A robot arm's control board stands upright behind its base, and this part carries it on a vertical wall. Measure from the board's centre, projected onto the wall.

The board is 42 mm high and 33 wide, with holes at 37 × 28 mm. Its solder legs stand out 1 mm behind. It screws to four plain brass hex spacers, 5 mm across flats and 6 long.

The wall, 43 mm wide, reaches from 25 mm below the datum to 8 mm above it. It has a horizontal dovetail slot centred 13 mm below the datum. The slot is 14.4 mm wide at the mouth, 16.9 at the floor and 3.2 deep. Its sides run straight in for 0.8 mm, spread at 35° a side until 2.6 mm deep, and run straight again to the floor. It is open at one end and closed 18 mm from the centre at the other. At the datum there is a 1.6 mm pilot hole for an M2 tapping screw.

The supply plug pushes the board toward the slot's open end with 20 N. A bus plug, 10 mm below the centre and near one edge, pulls it off the wall with 20 N. Indoors, 1,000 a year.

A flat plate, 51 × 42 × 4 mm, covers the hole pattern with room round each spacer. It is a PLA print, made with the spacer side on the bed and the dovetail on top.

Each spacer presses into a hexagon 0.1 mm tight and stops on a 1 mm ledge. It stands 3 mm proud, so the solder legs clear the plate by 2 mm. The ledges take pushes. A pull relies on the press fit, and the spacer nearest the bus plug sees about 15 of the 20 N; that needs a test.

The tongue is 14 mm wide at its neck, 3 deep and 36 long, with 0.2 mm play a side. It carries the board's weight, but the supply plug would slide it out. One M2 screw through the plate's centre, sunk under the board, stops that.

The part in CadQuery (millimetres):

```python
"""Board plate: x is up and z points off the wall, from the board's centre projected onto it.

DOVETAIL_HIGH and PLATE_MIDDLE are heights over the table; PLATE_MIDDLE is that of the origin.
"""

from math import cos, radians, tan
import cadquery as cq

LEAD_IN = 0.6
M2_CLEAR, M2_HEAD, M2_GRIP = 2.2, 4.2, 2
DOVETAIL_HIGH, DOVETAIL_NECK, DOVETAIL_DEEP, DOVETAIL_LIP, DOVETAIL_ANGLE, DOVETAIL_HALF = 49.5, 14, 3, 0.8, 35, 18
PLATE_TALL, PLATE_WIDE, PLATE_THICK, PLATE_CORNER, PLATE_EDGE, PLATE_MIDDLE = 51, 42, 4, 5, 1.2, 62.5
SPACER_FLATS = 5
SPACER_SEAT = 1
SPACER_PRESS = 0.1
BOARD_HOLES = [(x, y) for x in (-18.5, 18.5) for y in (-14, 14)]


def mirrored(half):
    """The corners of a whole outline from those on its +y side."""
    return half + [(x, -y) for x, y in reversed(half) if y]


def dovetail(middle, back, way):
    """Corners (high, deep) of the tongue that joins plate and wall."""
    neck, floor = DOVETAIL_NECK / 2, DOVETAIL_DEEP
    foot = neck + (floor - DOVETAIL_LIP - LEAD_IN) * tan(radians(DOVETAIL_ANGLE))
    return [(middle + high, back + way * deep) for deep, high in mirrored([(0, neck), (DOVETAIL_LIP, neck), (floor - LEAD_IN, foot), (floor, foot)])]


plate = (
    cq.Workplane("XY")
    .rect(PLATE_TALL, PLATE_WIDE)
    .extrude(PLATE_THICK)
    .edges("|Z")
    .fillet(PLATE_CORNER)
    .faces(">Z")
    .edges()
    .chamfer(LEAD_IN)
    .faces("<Z")
    .edges()
    .fillet(PLATE_EDGE)
)

spacers = (
    cq.Workplane("XY", origin=(0, 0, SPACER_SEAT))
    .pushPoints(BOARD_HOLES)
    .polygon(6, (SPACER_FLATS - SPACER_PRESS) / cos(radians(30)))
    .extrude(PLATE_THICK)
)
inside = cq.selectors.BoxSelector((-22, -18, PLATE_THICK - 1), (22, 18, PLATE_THICK + 1))
plate = plate.cut(spacers).faces(">Z").edges(inside).chamfer(LEAD_IN / 2)

heads = cq.Workplane("XY").pushPoints(BOARD_HOLES).circle(M2_HEAD / 2).extrude(SPACER_SEAT)
tongue = (
    cq.Workplane("XZ")
    .polyline(dovetail(DOVETAIL_HIGH - PLATE_MIDDLE, 0, -1))
    .close()
    .extrude(DOVETAIL_HALF, both=True)
)
plate = plate.cut(heads).union(tongue).faces("<Z").edges().chamfer(LEAD_IN / 2)

# a screw under the board keeps a plug's push from sliding the plate out
result = (
    plate.faces(">Z")
    .workplane(origin=(0, 0, PLATE_THICK))
    .cboreHole(M2_CLEAR, M2_HEAD, PLATE_THICK - M2_GRIP)
)
```
